What is wanted is the removable cover of a motor's connector box. It has to press a rubber gasket evenly all round, as the box must keep dust out.

- The box's rim is 116 mm long and runs from y = −20 to 18.8, with 5 mm corner radii. The gasket has the same outline, 1 mm thick and 0.8 when pressed.
- Six M3 screws reach the box at (±53, ±14), (0, 14) and (4, −15.5), tightened to 0.4 N m. Serrated washers under their heads earth the cover.
- Fitters open it to reach plugs and the earth screw.
- The motor's housing may reach 125 °C, in dry, dusty halls.
- Its share of 3,000 motors a year is one each.

Pressing evenly is a matter of stiffness: between screws the gasket pushes the lid up, and where it bows by 0.2 mm the squeeze is gone. The longest gap between screws is 57 mm. Bow grows with the fourth power of that span and falls with the third power of thickness, so a 2 mm sheet would bow eight times as much as the 4 mm plate chosen here.

At that thickness no folded edge or rib is needed. The lid is a flat plate of 5052 with the rim's outline, 5 mm corners and six 3.4 mm holes, all laser cut in one go. No die has to be paid for at 3,000 a year, and aluminium keeps the weight down.

It is deburred and painted. The serrated washers bite through the paint, so no bare patch has to be masked.

The part in build123d (millimetres):

```python
"""Connector lid."""

import math
from build123d import *

CLEAR = {3: 3.4, 4: 4.5, 5: 5.5}
BOX_L = 116
BOX_W = 40
BOX_R = 5
LID_T = 4
LID_SCREW = (53, 14)
LID_BACK_SCREW = (4, -15.5)  # its post stands aside, so that the phase leads pass and the winding's plug can be drawn
SOCKET_FACE = BOX_W / 2 - 1.2


def mirrored(quarter):
    """A whole outline from its first quarter, counterclockwise."""
    half = [*quarter, *((-p[0], *p[1:]) for p in reversed(quarter))]
    return [*half, *((p[0], -p[1], *p[2:]) for p in reversed(half))]


def corners(x, y):
    return mirrored([(x, y)])


LID_MIDDLE_HOLES = [(0, LID_SCREW[1]), LID_BACK_SCREW]
LID_HOLES = [*corners(*LID_SCREW), *LID_MIDDLE_HOLES]


def polygon(points, plane=Plane.XY):
    """A sketch through the points; a third number rounds that corner."""
    with BuildSketch() as flat:
        Polygon(*[p[:2] for p in points], align=None)
        for radius in {p[2] for p in points if len(p) > 2}:
            rounded = [p[:2] for p in points if p[2:] == (radius,)]
            fillet([v for v in flat.vertices() if any(math.dist((v.X, v.Y), p) < 1e-4 for p in rounded)], radius)
    face = flat.sketch.faces()[0]
    return plane * (face if face.normal_at().Z > 0 else -face)


def drill(seats, d, depth):
    """Plain holes, from just above each seat."""
    with Locations(*seats), Locations((0, 0, 1)):
        Cylinder(d / 2, depth + 1, align=(Align.CENTER, Align.CENTER, Align.MAX), mode=Mode.SUBTRACT)


def level(points, z):
    return [Location((x, y, z)) for x, y in points]


def lid_outline():
    return [(BOX_L / 2, -BOX_W / 2, BOX_R), (BOX_L / 2, SOCKET_FACE, BOX_R), (-BOX_L / 2, SOCKET_FACE, BOX_R), (-BOX_L / 2, -BOX_W / 2, BOX_R)]


with BuildPart() as lid:
    extrude(polygon(lid_outline()), LID_T)
    drill(level(LID_HOLES, LID_T), CLEAR[3], LID_T)

result = lid.part
```
